On top of a rover's winch case a slip ring rises through a 196 mm round opening, and this part keeps grit and dripping water out. From the ring's axis and the case's top face, the ring is 48 mm across and 18 mm high. Its leads run outward along x on a 26 mm wide strap, up to 12.5 mm high, and drop into the case through two rubber grommets, 14.5 mm across, at x = 168, y = ±8. The case has M3 threads at x = 185 and at radius 106, 120° to either side of x. The rover's belly is 42 mm above the case. Two hoods are made a year, and they come off whenever the slip ring is serviced.

The opening is round but the leads leave on one side, so the hood is a low drum with a duct. The drum is 202 mm across and laps 3 mm onto the case all round. The duct is 38 mm wide and reaches x = 180, which encloses both grommets with about 2 mm at each side and 3 mm at the end.

It is 22 mm high with a 1.6 mm wall. That leaves 2.4 mm over the slip ring and 20 mm under the rover's belly. A 4 mm chamfer runs round the top edge.

Three small feet, 2.5 mm thick, stand outside the wall at the case's threads, so the hood's shell has no screw holes and all three screws can be reached from above.

It carries no load, and drum, duct and feet in one thin shell would be awkward in sheet metal. Sintered PA12, painted, does it without tooling.

CAD program (CadQuery, mm):

```python
"""Winch hood. Covers the slip ring, and its leads along +x until they drop into the case."""

import math
import cadquery as cq

CLEAR = {2.5: 2.9, 3: 3.4, 4: 4.5, 5: 5.5, 6: 6.6, 8: 9}
WINCH_HOOD_D = 202
WINCH_HOOD_H = 22
WINCH_HOOD_T = 1.6
DUCT = (180, 38)


def ring(pcd, count, start=0):
    return [(pcd / 2 * math.cos(a), pcd / 2 * math.sin(a)) for a in (math.radians(start + 360 * k / count) for k in range(count))]


def block(size, at=(0, 0, 0), radius=0):
    """A box that stands on at, with rounded upright edges."""
    body = cq.Workplane("XY").box(*size, centered=(True, True, False))
    if radius:
        body = body.edges("|Z").fillet(radius)
    return body.translate(at)


WINCH_HOOD_HOLES = [(DUCT[0] + 5, 0), *ring(WINCH_HOOD_D + 10, 3)[1:]]

t, (length, width) = WINCH_HOOD_T, DUCT


def form(wall):
    height = WINCH_HOOD_H - wall
    return (
        cq.Workplane("XY")
        .circle(WINCH_HOOD_D / 2 - wall)
        .extrude(height)
        .union(block((length - wall, width - 2 * wall, height), ((length - wall) / 2, 0, 0), 8 - wall))
        .faces(">Z")
        .edges()
        .chamfer(4 - 0.6 * wall)
    )


hood = form(0).cut(form(t))

for x, y in WINCH_HOOD_HOLES:
    tab = (
        block((11, 12, 2.5), (-0.5, 0, 0), 2)
        .rotate((0, 0, 0), (0, 0, 1), math.degrees(math.atan2(y, x)))
        .translate((x, y, 0))
    )
    hood = hood.union(tab)

hood = hood.cut(cq.Workplane("XY").pushPoints(WINCH_HOOD_HOLES).circle(CLEAR[3] / 2).extrude(2.5))

result = hood
```
